- Contact tip on a copper finger of a 4000 A transfer switch. Nine such fingers close each pole.
- Datum: the middle of the tip's seat. The finger's flat face is 8 mm wide and runs from 46 mm below to 14 mm above it. Fingers stand at 11 mm pitch, and each must move by itself.
- When shut, that face is parallel to a flat fixed contact 3 mm away, which is 24 mm high and centred on the datum.
- At first touch the finger's head leans about 3° toward the fixed contact. It then rolls upright under 114 N of spring force.
- Current: 4000 / 9 = 444 A continuous; 220 / 9 = 24 kA at a fault's first peak. The contacts must still part afterwards.
- Indoor air at up to 40 °C; 1,000 transfers.
- 8,100 a year.

The tip must pass 444 A all day and still come apart after a fault, so I choose silver tin oxide: it conducts well, resists welding, and keeps any weld brittle. It is pressed from powder and sintered, and 8,100 a year justify the die.

The tip is 24 mm high, like the contact it meets, and 3 mm thick at its middle to fill the gap. It is as wide as its finger, 8 mm, so 3 mm stays open to the next tip.

The front is crowned to a radius of 100 mm. With the finger leaning 3°, the touching point lies 100 × sin 3° = 5 mm from the middle, well inside the 12 mm half height. It rolls to the middle as the finger comes upright. A flat tip would first touch on its edge.

The back is flat, for brazing to the finger. Braze hardly wets silver tin oxide, so the rear 0.3 mm of the 3 mm is fine silver, pressed and sintered together with the oxide; the model shows both layers as one solid. The crown leaves 2.3 mm of thickness at the upper and lower ends.

The model, in CadQuery:

```python
"""Main tip."""

import math
import cadquery as cq

FINGER_T = 8
TIP_L = 24
TIP_T = 3
TIP_CROWN = 100  # the moving tips bear at their middles

width = FINGER_T
crown = TIP_CROWN
end_t = TIP_T - crown + math.sqrt(crown**2 - (TIP_L / 2) ** 2)

result = (
    cq.Workplane("YZ")
    .moveTo(0, -TIP_L / 2)
    .lineTo(end_t, -TIP_L / 2)
    .threePointArc((TIP_T, 0), (end_t, TIP_L / 2))
    .lineTo(0, TIP_L / 2)
    .close()
    .extrude(width / 2, both=True)
    .edges("|Y")
    .fillet(1)
)
```
